Before the lid of our cleaning robot is opened, its hose pipe is turned out to the left and must be held there, or it swings down as the lid tips up. I want a catch that is swung over the pipe by hand and stays on the lid.

It turns on a 7.1 mm post on the lid's left skirt. From that post, the axis of the 18 mm pipe is 139 mm ahead and 86 mm up, and the pipe crosses the catch squarely. With the lid upright, hose and pipe pull the catch with 320 N, straight away from the post.

The post leaves 4 mm between skirt and retaining washer, shared with a 0.3 mm shim and a 0.5 mm wave washer. Out of use, the catch rests on a 16 mm bar 165 mm astern and 64 mm below the post. It stays outdoors. Yearly need: 300.

The pull lies in one plane and the gap beside the skirt is narrow, so a flat hook laser-cut from 3 mm 304 is enough. It needs no bend and no paint.

Post and pipe are √(139² + 86²) = 163.5 mm apart. A 16 mm wide shank joins them; at 320 N it sees only 7 MPa.

The jaw decides the strength. It is 18.5 mm wide for the 18 mm pipe, in a round head of 46 mm, which leaves 14 mm of metal behind the pipe. The pull acts 16 mm from the middle of that section: 320 × 16 / 98 is 52 MPa of bending, which the jaw's tight curve raises about 1.4 times at its inner edge. With 8 MPa of tension that makes about 80 MPa, far below the steel's 205.

Both sides of the jaw are arcs about the post. The pull therefore meets them squarely and can't turn the hook off the pipe. The mouth is rounded to find the pipe, and the 7.3 mm pivot hole turns freely.

CAD program (build123d, mm):

```python
"""Arm hook. It turns about Z, and +y leads. The jaws are arcs about the pivot, so that the arm's load can't lever it open."""

import math
from build123d import *

LID_Z = 160
SWIVEL_Y = 124
BASE_H = 37
NECK_L = 8
ARM_Z = 29
PIPE_D = 18
BODY_Z = LID_Z + BASE_H + NECK_L
HOOK_AT, HOOK_W, HOOK_HEAD, HOOK_PLAY = (-15, 148), 16, 23, 0.25  # a hook on the lid's left skirt holds the arm abeam while the lid is open
HOOK_POST = (7.1, 6)
HOOK_REACH = math.dist(HOOK_AT, (SWIVEL_Y, BODY_Z + ARM_Z))
THIN_T = 3

seat = math.degrees(HOOK_PLAY / HOOK_REACH)
with BuildPart() as hook:
    with BuildSketch() as blank:
        with Locations((HOOK_REACH / 2, 0)):
            SlotCenterToCenter(HOOK_REACH, HOOK_W)
        with Locations((HOOK_REACH, 0)):
            Circle(HOOK_HEAD)
        fillet([v for v in blank.vertices() if 1 < v.X < HOOK_REACH], HOOK_W / 2)
        SlotArc(Edge.make_circle(HOOK_REACH, start_angle=seat, end_angle=15), PIPE_D + 2 * HOOK_PLAY, mode=Mode.SUBTRACT)
        fillet(blank.vertices().sort_by(Axis.Y)[-2:], 2)
        Circle((HOOK_POST[0] + 0.2) / 2, mode=Mode.SUBTRACT)
    extrude(amount=THIN_T)

result = hook.part
```
